- Keeps spilled liquid out of the gap round a centrifuge's spindle. Datum: the top of a fixed collar that surrounds the spindle.
- Collar: 48 mm inside, 51 mm outside.
- Spindle hub: aluminium, 40 mm across, smooth, running up through the collar.
- The part turns with the hub, its lower face 2 mm above the datum. The buckets hang 12 mm above the datum.
- 4,200 rpm, started and stopped many times a day.
- Water, buffers and dilute solvents drip from above.
- The hub is fitted first, so the part goes on from the top.
- One per machine, 60 a year.

Drops have to land outside the collar, so the ring must overhang it. At 62 mm across it reaches 5.5 mm past the collar's outside, and when spinning it throws liquid clear.

I use a flat ring of EPDM, 3 mm thick. It stands up to water and buffers, stretches over the hub from above, and does no harm if it ever touches the collar. Its top lies 5 mm above the datum, well below the buckets.

The bore is 39.6 mm, so the ring grips the 40 mm hub while the adhesive sets. Grip alone would not do. The rim runs at 13.6 m/s, which gives a hoop stress of about 1,100 x 13.6² = 0.2 MPa. Rubber of a few MPa stiffness stretches by more than the 0.4 mm of interference, so the ring is bonded on. A plain ring is cut from sheet and needs no mould.

The model, in OpenSCAD:

```openscad
// Slinger. Its lower face lies on z = 0, which is 2 mm above the datum, the collar's top.

$fn = 96;

slinger = [62, 3];
hub_d = 40;

eps = 0.01;

module sleeve(outside, bore, length) {
    difference() {
        cylinder(d = outside, h = length);
        translate([0, 0, -eps])
            cylinder(d = bore, h = length + 2 * eps);
    }
}

sleeve(slinger[0], hub_d - 0.4, slinger[1]);
```
